When a tissue processor is moved, its 10 mm thick mains lead is laid round the outside of two holders on the flat rear panel, 400 mm apart, and each must carry one strand of it. Each holder meets two M4 nuts 60 mm apart on a level line through its centre, behind 5 mm of sheet, and may stand out up to 140 mm; it carries little more than the lead's own weight. The machine stands in a laboratory, and 800 holders are needed a year.

The lead should bend gently and stay put, so the holder is half a pulley with its flat side down. I cast it in black polyurethane and leave it unpainted.

With the flat side on the panel, the groove would lie level and its lower side would fall 20° towards the rim, so only friction would stop the lead from sliding off, and a lead that drops while the machine is rolled can trip someone. So the axis stands square to the panel and the round side is up: the lead hangs over the holder between two rims, and has to climb 15 mm to come off. The rims reach 46 mm above the nuts, which is 19 mm past the panel's upper edge, into free air.

The half-round shape suits the tool. Every slice parallel to the panel gets narrower away from the flat side, so the part draws straight off although it has a groove all round. A full pulley would need a split tool. The screw holes lie across the draw, so they are drilled and counterbored after casting, 1600 a year.

The rim has a 55 mm radius and the groove's floor 40 mm, so a 10 mm lead lies 5 mm below the rim. The groove narrows from about 22.5 mm at the mouth to 12 mm near the floor, which guides the lead in.

Two 4.5 mm screw holes run along the axis, 9 mm above the flat side, and have 9 mm counterbores from the front. The groove's floor leaves 4 mm of resin round the counterbores; at a 37 mm radius it would leave only 1 mm. The face on the panel is flat out to a 36 mm radius, so the holder seats fully under both heads. Under each head 9 mm of resin remains. With 5 mm of sheet and a 2 mm nut, that is just the length of an M4 × 16 screw.

The part in CadQuery (millimetres):

```python
"""Cord holder."""

import cadquery as cq

HOLDER_PITCH = 30
HOLE_RISE = 9  # from the flat side up to the screw holes
SIDES = (-1, 1)


def holes(y, d, depth):
    return (
        cq.Workplane("XZ", origin=(0, y, 0))
        .pushPoints([(s * HOLDER_PITCH, 0) for s in SIDES])
        .circle(d / 2)
        .extrude(-depth)
    )


section = (
    cq.Sketch()
    .segment((55, 10), (55, 14))
    .segment((36, 16))
    .segment((0, 16))
    .segment((0, -16))
    .segment((36, -16))
    .segment((55, -14))
    .segment((55, -10))
    .segment((44, -6))
    .arc((40, 0), (44, 6))
    .close()
    .assemble()
    .vertices(">X")
    .fillet(1.8)
    .reset()
)

holder = (
    cq.Workplane("XY", origin=(0, 16, -HOLE_RISE))
    .placeSketch(section)
    .revolve(180, (0, 0, 0), (0, -1, 0))  # axis square to the panel, round side up
    .cut(holes(0, 4.5, 9))
    .cut(holes(9, 9, 40))
)

result = holder
```
